Between a robot's turning waist and its torso frame, this part carries the whole upper body: 1.1 kN down, 340 N m of tilt when both arms reach out loaded, and 350 N m of twist. Below is a flat ring, 144 mm inside and 224 mm outside, with four M8 threads at 0, 90, 180 and 270° on a 164 mm circle. The torso's base plate lies 58 mm higher and is held by four M8 screws from above at x and y = ±58 mm. A round cap of 121.4 mm hangs down through the middle, with an O-ring of 2 mm cord in a 118.8 mm groove, 7 mm above the ring; it must seal here against dust and water. From 48 mm up, everything has to pass a 152 mm square opening in the torso's skin. Three a year.

The two screw patterns are turned 45° to each other, which suggests the shape: a square foot with its screws at the middle of each side, and posts at the corners for the upper ones. I mill it from one block of 6061; at three a year a casting pattern would not pay.

The foot is 184 mm square and 15 mm thick. Its 122 mm bore is an unbroken ring there, so the O-ring has a full seat with 1.6 mm for its 2 mm cord. The O-ring stands 122.8 mm wide in its groove, though, 0.4 mm a side too wide for a plain 122 mm bore: the sharp edges at the posts' tops and, in the windows, at the foot's top would cut it and let water in. So the bore is 124 mm all the way above the foot, 0.6 mm a side clear of the ring, and runs from there down to 122 mm by a cone at 20° to its axis, in the top 2.7 mm of the foot. The cone ends 4 mm above the seated ring. Above the foot, 50 mm windows part the four posts and take out metal that carries nothing.

The posts measure 146 mm over the outside, 3 mm clear of the skin all round, and the foot's screw heads lie just outside them. Each post has an M8 thread 16 mm deep, with 11 mm of metal to its outer faces. Tilt puts about 340/0.116/2 = 1.5 kN on each.

CAD program (build123d, mm):

```python
"""Waist adapter. A square foot and four posts, with a window between each two."""

import math
from build123d import *

PITCH = {3: 0.5, 4: 0.7, 5: 0.8, 6: 1, 6.35: 1.27, 8: 1.25, 10: 1.5, 12: 1.75, 16: 2, 30: 3.5}
CLEAR = {3: 3.4, 4: 4.5, 5: 5.5, 6: 6.6, 8: 9, 10: 11, 12: 13.5, 16: 16.5}
WAIST_RING_TOP = 1162
WAIST_RING_PCD = 164
ADAPTER, ADAPTER_T, ADAPTER_POSTS, ADAPTER_WINDOW, ADAPTER_BORE, ADAPTER_BOLT = 184, 15, 146, 50, 122, 58
ADAPTER_MOUTH, ADAPTER_CONE = 124, 20  # bore above the foot, clear of the O-ring; angle to the axis of the cone that leads the ring in
FRAME_Z = (1220, 1830)
UP = (Align.CENTER, Align.CENTER, Align.MIN)
CUT = Mode.SUBTRACT
SIDES = (-1, 1)


def sin(angle):
    return math.sin(math.radians(angle))


def cos(angle):
    return math.cos(math.radians(angle))


def circle_of(pcd, count, z=0, start=0):
    """Places on a bolt circle."""
    return [Pos(pcd / 2 * cos(start + 360 * k / count), pcd / 2 * sin(start + 360 * k / count), z) for k in range(count)]


def corners(x, y, z=0):
    return [Pos(i * x, j * y, z) for i in SIDES for j in SIDES]


def boss(d, z0, z1, mode=Mode.ADD):
    with Locations((0, 0, min(z0, z1))):
        Cylinder(d / 2, abs(z1 - z0), align=UP, mode=mode)


def bore(d, z0, z1):
    boss(d, z0, z1, CUT)


def holes(places, d, depth):
    """Holes that go down from each place."""
    with Locations(*places):
        bore(d, 0, -depth)


def tapped(places, d, depth):
    """Blind threads, drilled three pitches deeper."""
    holes(places, d, depth)
    holes(places, d - PITCH[d], depth + 3 * PITCH[d])


ADAPTER_H = FRAME_Z[0] - WAIST_RING_TOP
CONE_H = (ADAPTER_MOUTH - ADAPTER_BORE) / 2 / math.tan(math.radians(ADAPTER_CONE))


def adapter_posts():
    with BuildSketch() as four:
        RectangleRounded(ADAPTER_POSTS, ADAPTER_POSTS, 6)
        Rectangle(ADAPTER, ADAPTER_WINDOW, mode=CUT)
        Rectangle(ADAPTER_WINDOW, ADAPTER, mode=CUT)
    return four.sketch


with BuildPart() as adapter:
    with BuildSketch():
        RectangleRounded(ADAPTER, ADAPTER, 8)
    extrude(amount=ADAPTER_T)
    extrude(adapter_posts(), amount=ADAPTER_H)
    bore(ADAPTER_BORE, 0, ADAPTER_H)
    bore(ADAPTER_MOUTH, ADAPTER_T, ADAPTER_H)
    with Locations((0, 0, ADAPTER_T - CONE_H)):
        Cone(ADAPTER_BORE / 2, ADAPTER_MOUTH / 2, CONE_H, align=UP, mode=CUT)  # the O-ring's lead-in
    holes(circle_of(WAIST_RING_PCD, 4, ADAPTER_T), CLEAR[8], ADAPTER_T)
    tapped(corners(ADAPTER_BOLT, ADAPTER_BOLT, ADAPTER_H), 8, 16)

result = adapter.part
```
